The battery of a restaurant robot is put in from below, through a 145 x 195 mm opening in the bottom plate, and this part closes the opening and carries the pack. The pack weighs 3.2 kg, measures 140 x 190 mm, and its underside lies 4 mm above the plate's lower face, on a foam pad. Measured from the opening's centre, M4 threads are reached through the plate at 83.5 mm to each side and 70 mm fore and aft. The heads of four other screws, 7.6 mm wide, stand on the plate's lower face at 83.5 and 25 mm. Sills can triple the pack's weight to about 95 N. The plate's lower face is 32 mm above a floor that is mopped, with sills of 10 mm. A dealer removes the part with hand tools; 3,000 a year.

A flat sheet is enough, because the plate round the opening already gives a level seat. I cut it by laser from 2 mm galvanised steel, which stands up to a mopped floor without painting.

It measures 185 x 205 mm, so it laps the plate by 20 mm at the sides, where the screws are, and by 5 mm at the ends. Four 4.5 mm holes take the M4 screws. Four 10 mm holes clear the neighbouring screw heads, so the lid lies flat on the plate.

With 95 N in the middle of the 167 mm between screws, the bending moment is 95 x 167/4 = 3,970 N mm. On a section modulus of 137 mm³ that gives 29 MPa, so the sheet needs no folded edges. The lid's underside stays 30 mm above the floor.

The model, in build123d:

```python
"""Battery lid."""

from build123d import *

CLEAR = {3: 3.4, 4: 4.5, 5: 5.5, 6: 6.6}  # ISO 273 medium
SHEET_T = 2
BATTERY = (140, 190, 80)
BOX_PLAY = 0.5
BOX_FLANGE = 20
BOX_X, BOX_Y = BATTERY[0] / 2 + BOX_PLAY + SHEET_T, BATTERY[1] / 2 + BOX_PLAY + SHEET_T
BOX_BOLT, BOX_LID_BOLT = (BOX_X + 11, 25), (BOX_X + 11, 70)
SIDES = (1, -1)


def both(points):
    """Each point and its mirror image across the middle plane."""
    return [(s * p[0], *p[1:]) for s in SIDES for p in points]


def corners(x, y):
    return both([(x, -y), (x, y)])


with BuildPart() as lid:
    with BuildSketch():
        RectangleRounded(2 * (BOX_X + BOX_FLANGE), 2 * BOX_Y + 10, 8)
    extrude(amount=SHEET_T)
    with Locations(*corners(*BOX_LID_BOLT)):
        Hole(CLEAR[4] / 2)
    with Locations(*corners(*BOX_BOLT)):
        Hole(5)  # clear of the four other screws' heads on the plate

result = lid.part
```
